Two of these per carriage, 240 a year, tie the crawler's platform to the side frames. Take z = 0 as the shared plane of the platform's underside and the frame's foot; y runs outward from the carriage's middle, x along the pipe.

The platform ends at y = 131.7. It has M6 threads 9.5 mm deep at (0, 110), (±45, 110) and (±16, 122), and 4.1 mm dowel holes at (±30, 110). The frame's foot starts at y = 132. It has M8 threads 16.5 mm deep at (±13, 144) and (0, 158), and 4.1 mm dowel holes at (±20, 152). From x = ±30 outward, beyond y = 132, leg flanges dip below z = 0.

Worst case: one wheel carries 235 N at x = 265, y = 297. Screws must go in from below, and nothing may hang lower than z = -25, where debris passes.

Everything crosses the joint at y = 132, and the leg flanges leave less than 60 mm of width there. I make the neck 54 mm wide and 15 mm thick. The wheel bends it with 235 × 165 mm = 39 N m, or 19 MPa, and twists it with 235 × 265 mm = 62 N m, about 18 MPa. Combined that is 37 MPa, comfortable for 6061-T6.

Toward the platform it widens to 112 mm, so the outer M6 screws sit 90 mm apart against the twist.

It is flat, so it is laser-cut from plate, then drilled and counterbored from below and anodised. The M6 heads sink 7 mm and the M8 button heads 4.5 mm, so none stands proud. The lower edge has a 2 mm chamfer. Dowel holes are 3.98 mm, so the pins stay in this part when a frame comes off.

The part in FreeCAD (millimetres):

```python
"""Cradle bracket."""

import FreeCAD as App
import Part
from FreeCAD import Vector

LEG_PLANE = 166  # from the middle of the carriage
CLEARANCE = {3: 3.4, 4: 4.5, 6: 6.6, 8: 9}
DOWEL_D = 4
DOWEL_TIGHT = DOWEL_D - 0.02
BOLT = 6
KEEL_SCREW = 8
KEEL_SCREWS, KEEL_DOWELS = [(-13, -22), (13, -22), (0, -8)], [(-20, -14), (20, -14)]  # x, and y from LEG_PLANE
BRACKET_T, BRACKET_CORNER, BRACKET_EDGE = 15, 8, 2
BRACKET_HALF = [(56, 100), (56, 120), (27, 130), (27, 154), (0, 170)]
CRADLE_SCREWS, CRADLE_DOWELS = [(-45, 110), (0, 110), (45, 110), (-16, 122), (16, 122)], [(-30, 110), (30, 110)]
CRADLE_SINK_D = 11
CRADLE_SINK = 7
KEEL_SINK_D = 14.5
KEEL_SINK = 4.5
BRACKET_SCREWS, BRACKET_DOWELS = ([(x, LEG_PLANE + z) for x, z in spots] for spots in (KEEL_SCREWS, KEEL_DOWELS))


def bracket_outline():
    corners = BRACKET_HALF + [(-x, y) for x, y in BRACKET_HALF[-2::-1]]
    points = [Vector(x, y, -BRACKET_T) for x, y in corners]
    return Part.Face(Part.makePolygon(points + points[:1]))


bracket = bracket_outline().extrude(Vector(0, 0, BRACKET_T))
upright = [e for e in bracket.Edges if abs(e.CenterOfMass.z + BRACKET_T / 2) < 0.01]
bracket = bracket.makeFillet(BRACKET_CORNER, upright)
bottom = [e for e in bracket.Edges if abs(e.CenterOfMass.z + BRACKET_T) < 0.01]
bracket = bracket.makeChamfer(BRACKET_EDGE, bottom)

for spots, d, sink_d, sink in ((CRADLE_SCREWS, BOLT, CRADLE_SINK_D, CRADLE_SINK), (BRACKET_SCREWS, KEEL_SCREW, KEEL_SINK_D, KEEL_SINK)):
    for x, y in spots:
        base = Vector(x, y, -BRACKET_T - 1)
        bracket = bracket.cut(Part.makeCylinder(CLEARANCE[d] / 2, BRACKET_T + 2, base))
        bracket = bracket.cut(Part.makeCylinder(sink_d / 2, sink + 1, base))
for x, y in CRADLE_DOWELS + BRACKET_DOWELS:
    bracket = bracket.cut(Part.makeCylinder(DOWEL_TIGHT / 2, BRACKET_T + 2, Vector(x, y, -BRACKET_T - 1)))

result = bracket
Part.show(result)
```
